- The moving wall of a small air pump: 100 strokes a second, up to 30 kPa either way, for hours a day.
- Datum: the pump frame's flat seat. The frame's opening is an oval of 19 x 15 mm.
- A plate above clamps the edge in an oval recess, 23.3 x 19.3 mm and 1.6 mm deep.
- The middle is held between a rod's head and a clamp plate, both ovals of 13 x 9 mm, 0.8 mm apart. A 3.4 mm spigot passes through, with a screw in it that must not leak.
- The middle of that gap moves from 0.2 mm below the seat to 1.0 above, and the rod rocks 3.7° each way along the oval.
- Air only, 20,000 a year.

Only a band 3 mm wide is free between the two clamps, and it has to follow 1.2 mm of stroke without being stretched at each end. I mould it dished, as it lies at the bottom of the stroke: it falls 0.6 mm over the 3 mm. The slope is then 3.06 mm long, enough to reach the same height on the other side, and it passes the flat position with 2% to spare. The band's outer edge is centred 0.4 mm above the seat, halfway along the stroke.

Silicone flexes easily and takes little set. The band is 0.5 mm thick. The rim is 2 mm square in section and squeezed by a fifth into the 1.6 mm recess, so it seals and cannot pull out.

The middle is 0.8 mm thick and just fills its gap. Round the 3.4 mm hole it rises to 1.0 mm over a 6 mm circle, and that squeeze seals the screw. Life at 100 strokes a second still has to be tested.

CAD program (build123d, mm):

```python
"""Diaphragm. Moulded dished, as it lies at the end of the suction stroke.

z = 0 is the middle of the band's outer edge, 0.4 mm above the frame's seat once the rim is clamped."""

from build123d import *

CUT = Mode.SUBTRACT
WINDOW, RUBBER, PISTON = (19, 15), (23, 19), (13, 9)  # ovals
THROW = 0.6
DIAPHRAGM_RIM = 2


def oval_ring(outer, inner, start, end):
    """A ring along the rubber's edge; outer and inner are added to its length and width."""
    with BuildPart() as ring:
        with BuildSketch(Plane.XY.offset(start)):
            for more, mode in ((outer, Mode.ADD), (inner, CUT)):
                SlotOverall(RUBBER[0] + more, RUBBER[1] + more, mode=mode)
        extrude(amount=end - start)
    return ring.part


def dish(z):
    """The cone from the diaphragm's rim down to its middle."""
    with BuildPart() as cone:
        for oval, level in ((WINDOW, z), (PISTON, z - THROW)):
            with BuildSketch(Plane.XY.offset(level)):
                SlotOverall(*oval)
        loft(ruled=True)
    return cone.part


with BuildPart() as diaphragm:
    with BuildSketch():
        SlotOverall(*WINDOW)
    extrude(amount=0.25, both=True)
    add(dish(-0.25))
    add(dish(0.25), mode=CUT)
    add(oval_ring(0, WINDOW[0] - RUBBER[0], -0.5, DIAPHRAGM_RIM - 0.5))
    with BuildSketch(Plane.XY.offset(-THROW)):
        SlotOverall(*PISTON)
    extrude(amount=0.4, both=True)
    with Locations((0, 0, -THROW)):
        Cylinder(3, 1)  # squeezed by a fifth, it seals round the screw
    Hole(1.7)

result = diaphragm.part
```
